- Removable cover over the cable opening in a starter cabinet's floor. The supply and motor cables come up through it from a trench.
- Datum: the middle of the opening, which is 170 × 64 mm.
- Six M5 welded studs stand round it at x = 0 and ±98, y = ±42. Washers hold the cover 2 mm above the floor, over a foam seal.
- Two bought rubber grommets, one for each cable, at x = ±36. They are made for a 40 mm hole in 2 mm sheet, and their rims are 48 mm across.
- A cable bracket stands on top, on the two rear corner studs. Allow 100 N of pull from each cable.
- Room: at the left an earth bar begins at x = −126.
- Indoors, but over a trench that may be damp; IP30. Fitted and removed from inside the cabinet.
- Quantity: 1,200 a year.

This is a flat plate that an installer can lift out, so I keep it to one laser-cut blank without folds. Galvanised sheet stands the damp of a trench without paint. Its 2 mm thickness is what the grommets' grooves take.

At 220 × 104 mm it laps the opening by 25 mm at the ends and 20 mm at front and rear. That covers the studs and gives the foam a band to seal on. It also stays 16 mm clear of the earth bar.

The two 40 mm holes are 72 mm apart, which leaves 32 mm of sheet between them and as much to the front and rear edges.

The six stud holes are 6.6 mm for M5. That gives 0.8 mm all round, so six welded studs still enter together. The corners are rounded to 5 mm.

The model, in build123d:

```python
"""Gland plate."""

from build123d import *

HEAVY = 2  # thickness of the sheet
CLEAR = {3: 3.4, 4: 4.5, 5: 5.5, 6: 6.6, 8: 9}  # clearance holes by thread
GLAND_PLATE = (220, 104)
GLAND_STUDS = (196, 84)
GLAND_POINTS = [(i * GLAND_STUDS[0] / 2, j * GLAND_STUDS[1] / 2) for i in (-1, 0, 1) for j in (-1, 1)]
GLAND_R = 5
GROMMET_HOLE = 40
GROMMET_PITCH = 72
CUT = Mode.SUBTRACT

with BuildPart() as plate:
    with BuildSketch():
        RectangleRounded(*GLAND_PLATE, GLAND_R)
        with Locations(*GLAND_POINTS):
            Circle(CLEAR[6] / 2, mode=CUT)
        with GridLocations(GROMMET_PITCH, 0, 2, 1):
            Circle(GROMMET_HOLE / 2, mode=CUT)
    extrude(amount=HEAVY)

result = plate.part
```
